The side brush drive of a floor robot needs three equal reductions in little height, and we want one gear design for both of its intermediate shafts. That makes four per machine, 240,000 a year.

Shafts are 12.25 apart, on fixed steel pins of 2.0. The first shaft is driven by an acetal motor pinion: 11 teeth, module 0.5, profile shift +0.3. The second drives an acetal output wheel of 38 teeth, shift −0.3, 2.7 wide. Between them, this gear drives its own twin. Successive gear planes are 3.2 apart, with the drive running downward from the motor. There is 10.6 of radius free round each pin.

The output peaks at 0.2 N m when a brush jams and normally needs 0.045. The first shaft turns at up to 2,200 rpm. Grease is applied once. Any gate mark must stay clear of the neighbours.

To serve both places, the gear must copy its neighbours: a wheel of 38 teeth with shift −0.3, and below it a pinion of 11 with shift +0.3. The plus shift thickens the small pinion's roots and leaves 1.2 of wall over the bore.

I mould it in PA6, which takes shocks well and runs against acetal at both ends of the train. In the middle PA6 meets PA6, which I accept, greased, for the sake of one mould.

The wheel is 2.7 wide and the pinion 3.2 long, so neighbouring wheels pass 0.5 apart. In a jam the last mesh carries 0.2 / 0.0095 = 21 N. With a form factor of 3 that is 21 × 3 / (2.7 × 0.5) = 47 MPa at the root, for moments only; normal running gives about 11.

Roots are fully rounded against cracks. The bore is 2.12 for free running. The wheel's upper face is sunk by 0.5 between hub and rim, and the gate mark hides there.

The part in CadQuery (millimetres):

```python
"""Brush gear."""

import math
import cadquery as cq

PIN_RUN = 2.12
SHIFT, BACKLASH = 0.3, 0.16  # in modules
ROOT_ROUND = 0.4  # the round between two teeth rises to the base circle, and at least so many modules
BRUSH_TRAIN = [(0.5, 11, 38)] * 3
BRUSH_LEVELS = [(8.8, 11.5), (5.6, 8.3), (2.4, 5.1)]
WEB_SINK = 0.5


def polar(r, degrees):
    return r * math.cos(math.radians(degrees)), r * math.sin(math.radians(degrees))


def teeth(z, module, count, shift):
    """Involute spur gear, 20 degrees, with fully rounded roots and a tooth on the x axis."""
    angle = math.radians(20)
    pitch, base = module * count / 2, module * count / 2 * math.cos(angle)
    tip, root = pitch + module * (1 + shift), pitch - module * (1.25 - shift)

    def involute(r):
        return math.tan(math.acos(base / r)) - math.acos(base / r)

    def half(r):
        thickness = (math.pi / 2 + 2 * shift * math.tan(angle) - BACKLASH / 2) / count
        return math.degrees(thickness + involute(pitch) - involute(max(r, base)))

    def at(r, side, k):
        return polar(r, 360 * k / count + side * half(r))

    foot = max(base, root + ROOT_ROUND * module)
    middle = (2 * foot + tip) / 3
    outline = cq.Workplane("XY", origin=(0, 0, z)).moveTo(*at(foot, -1, 0))
    for k in range(count):
        outline = (
            outline.threePointArc(at(middle, -1, k), at(tip, -1, k))
            .lineTo(*at(tip, 1, k))
            .threePointArc(at(middle, 1, k), at(foot, 1, k))
            .threePointArc(polar(root, 360 * (k + 0.5) / count), at(foot, -1, (k + 1) % count))
        )
    return outline.close()


stage = 0

(module, _, wheel), (next_module, pinion, _) = BRUSH_TRAIN[stage], BRUSH_TRAIN[stage + 1]
(low, high), (next_low, _) = BRUSH_LEVELS[stage], BRUSH_LEVELS[stage + 1]

gear = teeth(low, module, wheel, -SHIFT).extrude(high - low)
gear = gear.union(teeth(next_low, next_module, pinion, SHIFT).extrude(low - next_low))

# ring-shaped web recess, its walls drafted by 5 degrees
inner, outer = 2.2, module * (wheel / 2 - 4)
slope = WEB_SINK * math.tan(math.radians(5))
recess = (
    cq.Workplane("XZ")
    .polyline([
        (inner, high),
        (outer, high),
        (outer - slope, high - WEB_SINK),
        (inner + slope, high - WEB_SINK),
    ])
    .close()
    .revolve(360, (0, 0), (0, 1))
)
gear = gear.cut(recess)

gear = gear.cut(cq.Workplane("XY").circle(PIN_RUN / 2).extrude(20))

result = gear
```
